- Carries all parts of a 3.8 kg mains-powered bench pump and closes its case below and behind. 3,000 a year.
- Datum, mm: x from the centre line, y from the case's front, z from the bench. Floor underside z 6, rear face y 271.
- Feet, M4: x ±74, y 24 and 236.
- Motor bracket, M4 from below: x −62 and 10, y 42 and 66; passes on 1 N m.
- Power supply, M3 from below: x 38, y 128.5 and 183.5.
- Circuit board, M3: x −86 and −16, y 120 and 210.
- Earth, M4: x 20, y 244.
- Rear cut-outs: inlet 27.2 × 31.2 at x 68, z 82; socket 28.8 × 11.4 at x −66, z 70, screws 33.3 apart.
- M4 side screws at z 16: y 48 and 62 (seats at x ±91.1), y 244 (cover inside ±98.3). At z 122: y 262 (±96.5).
- Cooling air passes; a 2.5 probe must not.
- Spills drip from the cover's rear edge at y 277, z 141, across x ±90; they must stay out of the rear openings.

The case's bare metal must be earthed and most parts screw to a flat floor, so I fold floor and rear panel from one sheet: a single stud then earths both. Galvanised steel of 1.5 mm is laser cut and bent, which needs no press tool at 3,000 a year.

The side screws need faces that stand upright, so 18 mm flanges turn up from the floor and forward from the rear panel. The front pair steps in to ±91.1 to meet its seats; the long pair runs at ±98.15, just inside the cover. Reliefs of 2 mm part the flanges, and all bends share an inner radius of 1.5.

An M4 thread would have only two turns in this sheet, so the side screws and feet get 5.4 holes for clinch nuts. Supply and bracket take plain holes, as their screws come from below.

Air enters through 12 floor slots and leaves through 18 high in the rear panel. They are 2 wide, which stops the probe, and none lies above the mains inlet.

The model, in CadQuery:

```python
"""Chassis. Floor and rear panel in one sheet"""

import cadquery as cq


def pair(x, y):
    return [(x, y), (-x, y)]


FOOT = 6
TOP = 180
HEAD_X = -26
TAIL_Z = 44
SIDE_Z = 16
SIDE_Y = (48, 244)
UPPER_SCREW = (262, 122)
SHELL_SCREW_Y = 62
SHEET = 1.5
FLANGE = 18
RELIEF = 2
CLINCH_HOLE = 5.4
FLOOR_Y = (4.5, 258)
REAR_Y = 271
REAR_TOP = 146.5
EAR_X, EAR_Y, RAIL_X, RAIL_Y, POST_X, POST_Z = 91.1, (38, 69), 98.15, (71, 252), 96.3, (50, 130)
APRON_HALF, SKIRT_HALF, REAR_HALF = 90, 97.3, 95.5  # no gap to the case takes a 2.5 probe
FEET = pair(74, 24) + pair(74, 236)
BRACKET_SCREWS = [(HEAD_X + x, y) for x, y in pair(36, 42) + pair(36, 66)]
SUPPLY_AT = (38, 156)
SUPPLY_PITCH = 55
MAIN_AT = (-51, 165)
MAIN_SCREWS = pair(35, 45) + pair(35, -45)
INLET_AT, INLET_HOLE, SOCKET_AT, SOCKET_HOLE, SOCKET_PITCH = (68, 82), (27.2, 31.2), (-66, 70), (28.8, 11.4), 33.3
STUD_AT = (20, 244)
VENT, VENT_PITCH, VENTS, REAR_VENT, FLOOR_VENT = (2, 24), 7, (12, 18), (-24, 127), (-45, 96)


def floor():
    """A workplane below the floor; cutters rise 10 from it."""
    return cq.Workplane("XY")


def rear():
    """A workplane 1 behind the rear panel; cutters run 4 forward from it."""
    return cq.Workplane("XZ", origin=(0, REAR_Y + 1, 0))


def span(plane, x0, x1, y0, y1):
    """A rectangle on each side of the middle."""
    return plane.pushPoints(pair((x0 + x1) / 2, (y0 + y1) / 2)).rect(x1 - x0, y1 - y0)


def bent(plane, points, t):
    """The section of a sheet whose outside runs anticlockwise through the points; inner radius t."""
    points = [cq.Vector(*p) for p in points]
    runs = [(b - a).normalized() for a, b in zip(points, points[1:])]
    inward = [cq.Vector(-run.y, run.x) for run in runs]
    bends = []
    for corner, m, n in zip(points[1:-1], inward, inward[1:]):
        middle = (m + n).normalized()
        bends.append((corner + middle * (2 * t / middle.dot(m)), m, middle, n))

    section = plane.moveTo(points[0].x, points[0].y)
    for centre, m, middle, n in bends:
        start = centre - m * (2 * t)
        section = section.lineTo(start.x, start.y).threePointArc(centre - middle * (2 * t), centre - n * (2 * t))
    end = points[-1] + inward[-1] * t
    section = section.lineTo(points[-1].x, points[-1].y).lineTo(end.x, end.y)
    for centre, m, middle, n in reversed(bends):
        start = centre - n * t
        section = section.lineTo(start.x, start.y).threePointArc(centre - middle * t, centre - m * t)
    end = points[0] + inward[0] * t
    return section.lineTo(end.x, end.y).close()


def supply_screws():
    return [(SUPPLY_AT[0], SUPPLY_AT[1] + s * SUPPLY_PITCH / 2) for s in (1, -1)]


def standoffs():
    return [(MAIN_AT[0] + x, MAIN_AT[1] + y) for x, y in MAIN_SCREWS]


def vents(at, count):
    return [(at[0] + (i - (count - 1) / 2) * VENT_PITCH, at[1]) for i in range(count)]


bend, wide = 2 * SHEET, 110

# floor and rear panel
result = bent(
    cq.Workplane("YZ", origin=(-SKIRT_HALF, 0, 0)),
    [(FLOOR_Y[0], FOOT), (FLOOR_Y[1], FOOT), (REAR_Y, TAIL_Z), (REAR_Y, REAR_TOP)],
    SHEET,
).extrude(2 * SKIRT_HALF)
result = (
    result
    .cut(span(floor(), APRON_HALF, wide, 0, EAR_Y[0]).extrude(10))
    .cut(span(floor(), EAR_X - bend, wide, EAR_Y[0] - RELIEF, RAIL_Y[0]).extrude(10))
    .cut(span(floor(), RAIL_X - bend, wide, 0, RAIL_Y[1] + RELIEF).extrude(10))
    .cut(span(rear(), POST_X - bend, wide, POST_Z[0] - RELIEF, POST_Z[1] + RELIEF).extrude(4))
    .cut(span(rear(), REAR_HALF, wide, POST_Z[1], TOP).extrude(4))
)

# side flanges
for x, (y0, y1) in ((EAR_X, EAR_Y), (RAIL_X, RAIL_Y)):
    flanges = bent(
        cq.Workplane("XZ", origin=(0, y1, 0)),
        [(-x, FOOT + FLANGE), (-x, FOOT), (x, FOOT), (x, FOOT + FLANGE)],
        SHEET,
    ).extrude(y1 - y0)
    result = result.union(flanges)
rear_flanges = bent(
    cq.Workplane("XY", origin=(0, 0, POST_Z[0])),
    [(POST_X, REAR_Y - FLANGE), (POST_X, REAR_Y), (-POST_X, REAR_Y), (-POST_X, REAR_Y - FLANGE)],
    SHEET,
).extrude(POST_Z[1] - POST_Z[0])
result = result.union(rear_flanges)

# floor holes
for d, places in ((CLINCH_HOLE, FEET), (4.5, BRACKET_SCREWS), (3.4, supply_screws()), (4.2, standoffs()), (4, [STUD_AT])):
    result = result.cut(floor().pushPoints(places).circle(d / 2).extrude(10))
result = result.cut(floor().pushPoints(vents(FLOOR_VENT, VENTS[0])).slot2D(VENT[1], VENT[0], 90).extrude(10))

# rear holes
result = (
    result
    .cut(rear().moveTo(*INLET_AT).rect(*INLET_HOLE).extrude(4))  # IEC C14 inlet with fuse drawer
    .cut(rear().moveTo(*SOCKET_AT).rect(*SOCKET_HOLE).extrude(4).edges("|Y").fillet(3))  # D-sub 15, mounted from inside the case
    .cut(rear().pushPoints([SOCKET_AT]).slot2D(SOCKET_PITCH + 3.2, 3.2).extrude(4))
    # under the cover's drip edge, and none above the inlet
    .cut(rear().pushPoints(vents(REAR_VENT, VENTS[1])).slot2D(VENT[1], VENT[0], 90).extrude(4))
)

# flange nuts, through both sides
flange_nuts = [(SIDE_Y[0], SIDE_Z), (SHELL_SCREW_Y, SIDE_Z), (SIDE_Y[1], SIDE_Z), UPPER_SCREW]
result = result.cut(cq.Workplane("YZ").pushPoints(flange_nuts).circle(CLINCH_HOLE / 2).extrude(wide, both=True))
```
